This flat building piece stands upright at the nose of a pupils' robot kit and carries three cross shafts. Pupils also reuse it anywhere on the kit's grid. Measure from its lower end and its midline.

- Shafts, 3.175 mm square with rounded corners (4.08 over them), turn in it on the midline at 12.7, 63.5 and 114.3 mm.
- Snap pins join it to its neighbours 6.35 either side of the midline, at 6.35, 19.05, 31.75, 107.95 and 120.65. Reuse needs the same pattern along the whole length: pairs every 12.7, and midline holes halfway between them.
- Pins have a 4.1 shank. Their 4.8 flange sinks 1.15 into one face, and their lip catches 5.15 below that face.
- Layers stack at 6.35. Neighbours may abut at 127 by 25.4.
- Worst load: 12 N along its width at the middle shaft, held by the pins at 6.35 and 19.05.
- Indoor use; 150,000 a year.

The piece needs 29 holes, a flat face on each side and little strength, and 150,000 a year pays for a mould. I choose injection-moulded ABS.

The 12 N acts 44.5 mm above the upper pins: 533 N mm. The two long rims alone, each 1.16 × 6.35 mm on average and 24 apart, carry that at about 3 MPa.

A solid 6.35 plate would cool slowly and sink. Instead a 2 mm web lies in the middle, with 1.2 rims and ribs on both faces. The mould parts through the web, and the outline tapers 1 degree each way from it. The pockets taper too: straight walls, 2.2 deep, would drag on the steel in both halves. They widen by 1 degree toward the faces, which takes 0.04 off each side of a rib at its top.

Each hole is 4.2 across in a 7 mm boss, which suits both pin and shaft. A recess 5.0 wide and 1.2 deep at both faces takes a pin's flange or its lip, so pins go in from either side. The outline stays 0.1 inside the grid, so that abutting pieces don't fight. Small notches mark each pitch.

The model, in CadQuery:

```python
"""Beam 2x10."""

import math
import cadquery as cq

PITCH = 12.7
LAYER = PITCH / 2  # thickness of a beam
EDGE_GAP = 0.1  # a beam's outline lies this far inside the grid
CORNER, NOTCH = 4.5, 0.8
WEB, RIM, RIB = 2.0, 1.2, 1.2
DRAFT = 1.0
HOLE, RECESS, RECESS_DEPTH, BOSS = 4.2, 5.0, 1.2, 7.0


def pin_hole():
    """A pin hole through one layer, recessed at both faces for a pin's flange or lip."""
    top, step = LAYER / 2, LAYER / 2 - RECESS_DEPTH
    return (
        cq.Workplane("XZ")
        .polyline([(0, -top), (RECESS / 2, -top), (RECESS / 2, -step), (HOLE / 2, -step), (HOLE / 2, step), (RECESS / 2, step), (RECESS / 2, top), (0, top)])
        .close()
        .revolve(360, (0, 0, 0), (0, 1, 0))
    )


def place(part, points):
    """Copies of a part at the given points."""
    return cq.Workplane("XY").pushPoints(points).eachpoint(lambda loc: part.val().moved(loc))


def ribbed_plate(outline, pockets, holes):
    """One layer thick about z = 0: a middle web with rim, ribs and bosses on both faces."""
    return (
        cq.Workplane("XY")
        .placeSketch(outline)
        .extrude(LAYER / 2, both=True, taper=DRAFT)
        .cut(pockets)
        .cut(pockets.rotate((0, 0, 0), (1, 0, 0), 180))  # the same pockets in both faces
        .cut(place(pin_hole(), holes))
    )


def lattice(length, middle, holes, centres, notches):
    """The pockets of a two-row plate: bosses round the holes, a cross rib and two diagonal ribs through each centre.
    They reach from the web up to the face, and their drafted walls widen them toward it."""
    depth = (LAYER - WEB) / 2

    def rib(rib_length, angle):
        return (
            cq.Workplane("XY", origin=(0, 0, WEB / 2))
            .rect(rib_length, RIB)
            .extrude(depth, taper=DRAFT)
            .rotate((0, 0, 0), (0, 0, 1), angle)
        )

    diagonal = PITCH * math.sqrt(2)
    ribs = rib(2 * PITCH, 90).union(rib(diagonal, -45)).union(rib(diagonal, 45))
    bosses = (
        cq.Workplane("XY", origin=(0, 0, WEB / 2))
        .pushPoints(holes)
        .circle(BOSS / 2)
        .pushPoints(notches)
        .polygon(4, 2 * (NOTCH + RIM * math.sqrt(2)))
        .extrude(depth, taper=DRAFT)
    )
    floor = (
        cq.Sketch()
        .rect(length - 2 * (EDGE_GAP + RIM), 2 * (PITCH - EDGE_GAP - RIM))
        .vertices()
        .fillet(CORNER - RIM)
        .reset()
    )
    return (
        cq.Workplane("XY", origin=(middle, 0, WEB / 2))
        .placeSketch(floor)
        .extrude(depth, taper=-DRAFT)
        .cut(place(ribs, centres))
        .cut(bosses)
    )


count = 10

length = count * PITCH
sides = [((k + 0.5) * PITCH, s * LAYER) for k in range(count) for s in (-1, 1)]
centres = [(k * PITCH, 0) for k in range(1, count)]
notches = [(x, s * (PITCH - EDGE_GAP)) for x, _ in centres for s in (-1, 1)] + [(EDGE_GAP, 0), (length - EDGE_GAP, 0)]
outline = (
    cq.Sketch()
    .push([(length / 2, 0)])
    .rect(length - 2 * EDGE_GAP, 2 * (PITCH - EDGE_GAP))
    .reset()
    .vertices()
    .fillet(CORNER)
    .reset()
    .push(notches)
    .regularPolygon(NOTCH, 4, mode="s")
    .reset()
)

result = ribbed_plate(outline, lattice(length, length / 2, sides + centres, centres, notches), sides + centres)
```
